In a hand-operated gripper, this part lifts a jaw carrier and must be able to run down through it when the jaws stop early. The datum is the underside of the carrier's hub with the jaws retracted; heights go up from there.

- Carrier: a 10 mm thick floor with a 16.5 mm hole, lifted from below. It can lag behind by the full 25.5 mm stroke.
- Guide: a bronze bush of 16 mm bore, from 73 to 85 mm.
- Yoke: flat underside at 116.5 mm, tapped M10 to a depth of 18.5 mm.
- A light spring, 17.2 mm inside, pushes the part down with up to 38 N. Its lower end sits at 39.3 mm on a 1 mm ring of 17 mm bore.

If the jaws jam, a careless pull on the lever puts up to 3.7 kN of tension in it. Dry indoor use, 100 a year. The carrier has to go on from below, after everything else.

This is a bar job: C45, turned against the tailstock. The body is 15.96 mm in diameter, which gives 0.04 mm of play in the bush.

The top has an M10 thread 16 mm long, with a relief of Ø7.7. That is the weakest section, and 3.7 kN over 47 mm² makes 79 MPa.

At the bottom, a shoulder steps down to M12. A washer and lock nut go on there last and lift the carrier, whose 16.5 mm hole slides freely over the rod.

An E-clip in a groove at 37 mm carries the spring's ring. When the carrier lags fully, the top of its floor reaches 35.5 mm, so it stays 1.5 mm below the clip.

A 5 mm cross hole at 50 mm takes a bar for tightening the rod into the yoke. It stays below the bush throughout the stroke, so it can't scrape the bore.

The part in build123d (millimetres):

```python
"""Rod."""

from math import radians, sin
from build123d import *

BREAK = 0.5  # lead-in of bores, seats and spigots
EDGE = 1  # broken edge of large pieces, and start of threads
RUN_FIT = 0.04  # taken off a shaft that runs in a bush
BUSH_BORE = 16
CLIP_BORE = 12
CLIP_D = 23
CLIP_GROOVE_W = 1.35
BUFFER_T = 6
FLANGE_Z = 168  # the face that lies on the reel
SPIGOT_L = 8
THROW = 90
PAST_LUG = 4
CRANK_R, CRANK_UP = 17.5, 51  # degrees above the level with the jaws in
CRANK_RISE = CRANK_R * sin(radians(CRANK_UP))
STROKE = CRANK_RISE + CRANK_R * sin(radians(THROW + PAST_LUG - CRANK_UP))
GUIDE_Z = FLANGE_Z - SPIGOT_L
BUFFER_H = 3  # floor of the buffer's recess; it takes the blow of a lever that is let go
YOKE_Z = GUIDE_Z + BUFFER_H + BUFFER_T + STROKE
ROD_D = BUSH_BORE - RUN_FIT
ROD_Z = 78  # its shoulder, with the washer that the carrier rests on
ROD_L = YOKE_Z - ROD_Z
ROD_TOP_THREAD, ROD_TOP_L = 10, 16
ROD_END_THREAD, ROD_END_L, ROD_END_PLAIN = 12, 21, 1.5
ROD_RELIEF_L, ROD_TOP_RELIEF_D, ROD_END_RELIEF_D = 3, 7.7, 9.4
TOMMY_D, TOMMY_H = 5, 50  # cross hole to tighten it by
CLIP_Z = 115  # carries the lever spring, on a shim ring
NEAR = 0.001
ON_FLOOR = (Align.CENTER, Align.CENTER, Align.MIN)


def half_section(*corners):
    """The face that a turned piece is revolved from; corners are (diameter, z)."""
    return Face(Wire.make_polygon([(d / 2, 0, z) for d, z in corners]))


def rims(piece, *places):
    """The round edges of a piece about its Z axis at these (diameter, z)."""
    circles = piece.edges().filter_by(GeomType.CIRCLE)
    return [e for e in circles for d, z in places if abs(2 * e.radius - d) < NEAR and (e.arc_center - Vector(0, 0, z)).length < NEAR]


def make_washer(bore, d, t):
    with BuildPart() as washer:
        Cylinder(d / 2, t, align=ON_FLOOR)
        Hole(bore / 2)
    return washer.part


neck_z, top = -ROD_END_PLAIN - ROD_RELIEF_L, ROD_L + ROD_TOP_L
with BuildPart() as rod:
    revolve(half_section(
        (0, -ROD_END_L), (ROD_END_THREAD, -ROD_END_L), (ROD_END_THREAD, neck_z), (ROD_END_RELIEF_D, neck_z), (ROD_END_RELIEF_D, -ROD_END_PLAIN),
        (ROD_END_THREAD, -ROD_END_PLAIN), (ROD_END_THREAD, 0), (ROD_D, 0), (ROD_D, ROD_L), (ROD_TOP_RELIEF_D, ROD_L), (ROD_TOP_RELIEF_D, ROD_L + ROD_RELIEF_L),
        (ROD_TOP_THREAD, ROD_L + ROD_RELIEF_L), (ROD_TOP_THREAD, top), (0, top)), Axis.Z)
    chamfer(rims(rod, (ROD_END_THREAD, -ROD_END_L), (ROD_TOP_THREAD, top)), EDGE)
    chamfer(rims(rod, (ROD_D, 0), (ROD_D, ROD_L)), BREAK)
    with Locations((0, 0, CLIP_Z - ROD_Z)):
        add(make_washer(CLIP_BORE, CLIP_D, CLIP_GROOVE_W), mode=Mode.SUBTRACT)
    with Locations(Plane((0, 0, TOMMY_H), z_dir=(1, 0, 0))):
        Hole(TOMMY_D / 2)

result = rod.part
```
